Design the sheet for a small motor's rotor core, 32 mm across and 11.5 mm long. A core takes 22 of these and a closing sheet, so we need 4.4 million a year.

Ten coils go in ten slots, each coil round three teeth. Every slot holds 20 wires, 0.65 mm over the enamel, laid by a flyer through the slot's mouth. An insulating coat 0.3 mm thick lines slots and mouths; at least 1.5 mm of mouth must stay open after it. Three teeth together must carry 0.19 mWb at no more than 1.8 T. The field reverses at up to 433 Hz.

The core is pressed over a 5.42 mm seat onto a 5.6 mm shaft body, whose knurl stands 0.1 mm over size. The sheets must hold together as a block until then.

At 433 Hz eddy currents rule out thick steel, so the sheet is 0.5 mm M400-50A, and 23 make up the length. A progressive die blanks it, the only sensible way to make millions.

Teeth are 3.3 mm wide with parallel sides. Three of them over 11.5 mm, at 96% steel, carry 0.19 mWb at 1.75 T. The slots between them keep about 21 mm² inside the coat, against 8.5 mm² for 20 wires on a 0.65 mm grid. Tooth tips 1 mm thick hold the wires in, and the 2.3 mm mouth leaves 1.7 mm after coating.

The 5.55 mm bore passes the seat and grips the body.

Five half-sheared pegs, 0.25 mm high, press into the next sheet's pits with 0.02 mm of tightness. They sit on a 13 mm circle at the root of every other tooth, where there is most steel round them.

The model, in CadQuery:

```python
"""Lamination."""

from math import asin, cos, degrees, radians, sin
import cadquery as cq

SLOTS = 10
CORE_D = 32
SHEET = 0.5
MOUTH = 2.3
CORE_BORE, TOOTH, SLOT_FLOOR_R, SLOT_ROOF_R, SLOT_CORNER = 5.55, 3.3, 7.7, 15, 0.3
LOCKS, LOCK_R, LOCK_D, LOCK_H, LOCK_TIGHT = 5, 6.5, 1.5, 0.25, 0.02
COAT = 0.3
PITCH = 360 / SLOTS


def polar(r, angle):
    return (r * cos(radians(angle)), r * sin(radians(angle)))


def slot():
    """One slot along +x, between two parallel-sided teeth."""
    # half the angle that the slot spans at its floor and at its roof
    floor, roof = [PITCH / 2 - degrees(asin(TOOTH / 2 / r)) for r in (SLOT_FLOOR_R, SLOT_ROOF_R)]
    opening = (
        cq.Workplane("XY")
        .moveTo(*polar(SLOT_FLOOR_R, -floor))
        .threePointArc((SLOT_FLOOR_R, 0), polar(SLOT_FLOOR_R, floor))
        .lineTo(*polar(SLOT_ROOF_R, roof))
        .threePointArc((SLOT_ROOF_R, 0), polar(SLOT_ROOF_R, -roof))
        .close()
        .extrude(SHEET)
        .edges("|Z")
        .fillet(SLOT_CORNER + COAT)
    )
    mouth = (
        cq.Workplane("XY")
        .center(SLOT_ROOF_R, 0)
        .rect(CORE_D - 2 * SLOT_ROOF_R + 2 * SHEET, MOUTH)
        .extrude(SHEET)
    )
    # the two corners where the mouth meets the roof
    y = MOUTH / 2 + 0.01
    return (
        opening.union(mouth)
        .edges("|Z")
        .edges(cq.selectors.BoxSelector((SLOT_ROOF_R - 1, -y, -1), (SLOT_ROOF_R, y, SHEET + 1)))
        .fillet(SLOT_CORNER)
    )


def flat_sheet():
    opening = slot()
    sheet = cq.Workplane("XY").circle(CORE_D / 2).circle(CORE_BORE / 2).extrude(SHEET)
    for k in range(SLOTS):
        sheet = sheet.cut(opening.rotate((0, 0, 0), (0, 0, 1), k * PITCH))
    return sheet


def locks(diameter, z):
    return (
        cq.Workplane("XY", origin=(0, 0, z))
        .polarArray(LOCK_R, PITCH / 2, 360, LOCKS)
        .circle(diameter / 2)
        .extrude(LOCK_H)
    )


def make_lamination():
    """Pits in its front face, and pegs on its rear face."""
    return flat_sheet().cut(locks(LOCK_D, 0)).union(locks(LOCK_D + LOCK_TIGHT, SHEET))


result = make_lamination()
```
